Objects held in a prosthetic hand are pressed against this cover of the palm, by four fingers with about 100 N together. Positions are in mm from the wrist's centre: x to the fingers, y out of the palm, z to the thumb.

- Heel cover: flush joint at x 33.
- Back cover: seam plane at y 11.5 at x 0, falling 7.7° toward the fingers; its tongue is 0.9 thick, 1.5 high and 1.1 inside the skin.
- Frame: face y 6, ending at x 57.8, with M2 threads at (x 54, z -23) and (x 53.5, z -4.8).
- Grip pad: 16 x 22 x 1.5, centred at x 49.5, z -18.
- Thumb: mounted before this cover. Its drive stands at x 30.5 to 48.5, z -3.5 to 12.5; the drive's motor, Ø10, runs on to z -32.5 at x 39.5, y 6.5. Its root swings 90° about a line along x through y 14, z 4, and lies across the front edge in the key grip.
- Finger stems and leads pass the front below y 5, at z 28, 8, -12 and -32.
- The thumb's lead, Ø1.6, goes down into the palm beside the thumb's drive, at about x 38, z 14.

Yearly need: 120.

The grip's pressure should go to the frame, not into a free span of plastic. Two 6.6 mm posts therefore stand on the frame at its threads, one of them right under the grip pad. The pad lies in a pocket with 0.2 mm of play, and it hides that post's screw; whoever removes the shell has to peel the pad off first. Toward the little finger the pocket's flat floor runs out of the curved skin: there it has no rim, the skin lies up to 0.9 mm lower, and the pad has to be bent down and glued to it.

The thumb's well runs out through the front wall, so that the thumb can lie flat in the key grip. An opening in the well's floor, unclosed toward the heel, lets the shell slide in round the thumb's drive from the finger end.

Wells, posts and the lapped seam would need a mould with slides. At this volume I sinter the shell in PA12, 2 mm thick with 1.6 mm at the front, 1.5 mm under the grip pad and 1.3 mm round the well, and paint it. How far the wall gives under 100 N is to be tested.

The model, in CadQuery:

```python
"""Palm shell."""

import math
import cadquery as cq

KNUCKLES = ((73.5, -7, 28), (77, -12, 8), (75, -12, -12), (74, -9, -32))
SWING_AT = (39.5, 14, 4)
SWING_RANGE = (-20, 70)
MOTOR_FACE = 7.5
CAP_HEAD_L = 1.5
HOUSING_W = 15
POCKET_W = 11.4
SWING_BACK = 13.5
SWING_END = 8.5
SEAM_GAP = 0.2
PALM_ROWS = ((0, -26.5, 26.5, -26.5, 26.5, 2, 2, 0), (6, -25.7, 26.5, -27, 28.5, 2.05, 2.1, 0), (13, -23.8, 26.5, -29.5, 33.5, 2.35, 2.6, 1), (21, -22.8, 26.5, -33, 38, 2.65, 2.9, 2),
             (30, -22.8, 24, -36, 40.5, 2.95, 3.2, 2), (41, -23.4, 17.5, -39, 41, 3.3, 3.6, 0), (50, -24.2, 16.5, -41, 41, 3.8, 3.8, -2), (56, -24.8, 16, -42.2, 41, 4.1, 4, -3))
BROW = ((-43, 62), (-24, 62.5), (-11, 61), (-2, 66), (8, 66), (17, 66), (29, 61), (35, 61.5), (39, 64), (41, 68))
BROW_W, PALM_FRONT, PALM_WALL = (5, 3.2), 59.8, 2
SEAM_Y, SEAM_SLOPE, HEEL_END, LIP_H = 11.5, 7.7, 33, 1.5
PRY_AT, PRY_D = (65, 39.8), 2.4  # x and floor of the notch where the seam meets the rim
WELL = ((14, -12), (60, -12), (60, 60), (-12.3, 60), (-12.3, 14), (-6, 4), (4, -6))  # room for the thumb's root
WELL_X, WELL_R, WELL_WALL = (22, 75), 4.5, 1.3  # the well runs out through the front wall, where the thumb lies in the key grip
PALM_SCREWS, PALM_SCREW_SEAT = ((54, -23), (53.5, -4.8)), 8
POST_D = 6.6
PAD_AT = (49.5, -18)
PAD_SIZE = (16, 22)
PAD_Y = 15.8
FRAME_FRONT = 6
FRAME_END = 57.8
FRAME_WEB = SWING_AT[1] - SWING_BACK
PLATE_FRONT = 7.5


def polar(r, angle):
    return r * math.cos(math.radians(angle)), r * math.sin(math.radians(angle))


def level(y):
    """The plane at that y, drawn in x and z; it faces the back of the hand."""
    return cq.Workplane("XZ", origin=(0, y, 0))


def blend(rows, x):
    """The row at x, on curves that pass through the given rows and never overshoot them."""
    x = min(max(x, rows[0][0]), rows[-1][0])
    rates = [[(v - u) / (b[0] - a[0]) for u, v in zip(a, b)] for a, b in zip(rows, rows[1:])]
    slopes = [rates[0], *([2 * p * q / (p + q) if p * q > 0 else 0 for p, q in zip(a, b)] for a, b in zip(rates, rates[1:])), rates[-1]]
    k = max(i for i in range(len(rates)) if rows[i][0] <= x)
    h = rows[k + 1][0] - rows[k][0]
    t = (x - rows[k][0]) / h
    return [(1 + 2 * t) * (1 - t) ** 2 * a + t * (1 - t) ** 2 * h * p + t * t * (3 - 2 * t) * b + t * t * (t - 1) * h * q
            for a, b, p, q in zip(rows[k], rows[k + 1], slopes[k], slopes[k + 1])]


def girth(x, y0, y1, z0, z1, back, pad, mid, count):
    """Points round a section at x; a fullness of 2 is an ellipse, 4 nearly a rounded box."""
    points = []
    for k in range(count):
        c, s = polar(1, 360 * k / count - 45)
        n = pad if c > 0 else back
        r = (abs(c) ** n + abs(s) ** n) ** (-1 / n)
        points.append(cq.Vector(x, mid + r * c * (y1 - mid if c > 0 else mid - y0), (z0 + z1) / 2 + r * s * (z1 - z0) / 2))
    return points


def lofted(girths):
    """A smooth solid through the girths, whose first and last lie flat across X."""
    skin = cq.Face.makeSplineApprox([[*g, g[0]] for g in girths], tol=0.04, minDeg=3, maxDeg=3)
    ends = [cq.Face.makeFromWires(cq.Wire.assembleEdges([edge]))
            for edge in skin.Edges() if (edge.startPoint() - edge.endPoint()).Length < 0.001]
    return cq.Workplane(obj=cq.Solid.makeSolid(cq.Shell.makeShell([skin, *ends])).fix())


def palm_body(wall=0):
    """The palm's skin with the rolled rim over the knuckles, or with wall the room under it."""
    def row(x):
        r, a, b = blend(PALM_ROWS, x), blend(PALM_ROWS, x - 1), blend(PALM_ROWS, x + 1)
        return [x, *(r[i] + wall * math.hypot(1, (b[i] - a[i]) / 2) * (1 if i % 2 else -1) for i in range(1, 5)), *r[5:]]

    first, last = (-1, PALM_FRONT - 0.8 * wall) if wall else (0, PALM_ROWS[-1][0])
    girths = [girth(*row(first + (last - first) * k / 45), 128) for k in range(46)]
    if not wall:
        x, y0, y1, z0, z1, *shape = row(last)
        least = min(b[1] for b in BROW)
        reach = [least + (blend(BROW, p.z)[1] - least) * blend(((0, 1), (4, 1), (y1 - 2, 0), (y1, 0)), p.y)[1] for p in girths[-1]]
        for t in (k / 24 for k in range(1, 25)):  # the rim rolls forward, inward and back to the front wall
            dy, dz = (t * t * (2.4 - 1.4 * t) * w for w in BROW_W)
            points = girth(x, y0 + dy, y1 - dy, z0 + dz, z1 - dz, *shape, 128)
            girths.append([cq.Vector(x + (PALM_FRONT - x) * t + 4 * t * (1 - t) * (r - (x + PALM_FRONT) / 2), p.y, p.z) for p, r in zip(points, reach)])
    return lofted(girths)


def behind_seam(lift=0):
    """All that lies on the back's side of the parting of back and palm."""
    seam = cq.Plane((0, SEAM_Y, 0), (0, 0, 1), (*polar(1, 90 - SEAM_SLOPE), 0))
    return cq.Workplane(seam).workplane(offset=lift).rect(200, 200).extrude(-50)


def thumb_well(wall=0):
    plane = cq.Plane((WELL_X[0] - wall, *SWING_AT[1:]), (0, *polar(1, SWING_RANGE[0])), (1, 0, 0))
    profile = cq.Workplane(plane).polyline(WELL).close()
    if wall:
        profile = profile.offset2D(wall, "intersection")
    return (
        profile.extrude(WELL_X[1] - WELL_X[0] + 2 * wall)
        .edges("|X").fillet(WELL_R + 2 + wall)
        .faces("|X").edges().fillet(WELL_R + wall)
    )


def palm_wall():
    """The closed skin from which the shell is cut."""
    pad = level(PAD_Y - 1.5).center(*PAD_AT).rect(PAD_SIZE[0] + 3, PAD_SIZE[1] + 3).extrude(-30).edges("|Y").fillet(5.5)
    posts = level(FRAME_FRONT).pushPoints(PALM_SCREWS).circle(POST_D / 2).extrude(-30)
    room = palm_body(PALM_WALL).cut(thumb_well(WELL_WALL)).cut(pad).cut(posts)

    wall = palm_body().cut(thumb_well()).cut(room)
    for x, y, z in KNUCKLES:  # stems, knobs and leads
        width = FRAME_FRONT + 4.2 - y
        wall = wall.cut(
            cq.Workplane("YZ", origin=(FRAME_END - 1, FRAME_FRONT - 1 - width / 2, z))
            .rect(width, POCKET_W)
            .extrude(PALM_FRONT - FRAME_END + 1.2)
            .edges("|X").fillet(1)
        )
    pry_y = SEAM_Y - PRY_AT[0] * math.tan(math.radians(SEAM_SLOPE))
    return wall.cut(cq.Workplane("XY", origin=(PRY_AT[0], pry_y, PRY_AT[1])).circle(PRY_D / 2).extrude(PALM_WALL))


def lip_room(wall, lift):
    """What lies within the outer half of the wall, from the back up to lift beyond the seam: there the back shell's lip stands."""
    span = (
        cq.Workplane("XY")
        .box(FRAME_END - PLATE_FRONT - 3 - 2.2 * wall, 100, 100, centered=(False, True, True))
        .translate((PLATE_FRONT + 1.1 * wall, 0, 0))
    )
    return palm_body(wall).intersect(behind_seam(lift)).intersect(span)


def largest(part):
    return cq.Workplane(obj=max(part.solids().vals(), key=lambda s: s.Volume()))


def palm_side():
    # the posts and the well stay whole
    kept = (
        level(FRAME_WEB - 1)
        .polyline([(20, -23), (40, -27), (FRAME_END + 0.2, -27), (FRAME_END + 0.2, 31), (20, 31)])
        .close()
        .extrude(-30)
    )
    behind = behind_seam(SEAM_GAP / 2).union(lip_room(PALM_WALL / 2 - 0.1, LIP_H + SEAM_GAP)).cut(kept)

    swing = level(0).center(SWING_AT[0], SWING_AT[2] + (SWING_END - MOTOR_FACE) / 2)
    housing = swing.rect(HOUSING_W + 2 * CAP_HEAD_L + 1, SWING_END + MOTOR_FACE + 1.6).extrude(-30)
    lead = (  # the thumb's lead
        level(0)
        .center(SWING_AT[0] - 3.5, SWING_AT[2] + (SWING_END - MOTOR_FACE) / 2 + SWING_END + 2)
        .rect(10, 7)
        .extrude(-30)
        .edges("|Y").fillet(1.5)
    )
    return largest(palm_wall().cut(behind)).cut(housing).cut(lead)


heel = cq.Workplane("YZ", origin=(HEEL_END + SEAM_GAP / 2, 0, 0)).rect(200, 200).extrude(-100)
pad_seat = level(PAD_Y).center(*PAD_AT).rect(PAD_SIZE[0] + 0.4, PAD_SIZE[1] + 0.4).extrude(-10).edges("|Y").fillet(4.2)
screw_plane = cq.Plane((0, PALM_SCREW_SEAT + 10, 0), (1, 0, 0), (0, 1, 0))

shell = (
    palm_side()
    .cut(heel)
    .cut(pad_seat)
    .copyWorkplane(cq.Workplane(screw_plane))
    .pushPoints([(x, -z) for x, z in PALM_SCREWS])
    .cboreHole(2.4, 4.4, 10, 20)
)

result = shell
```
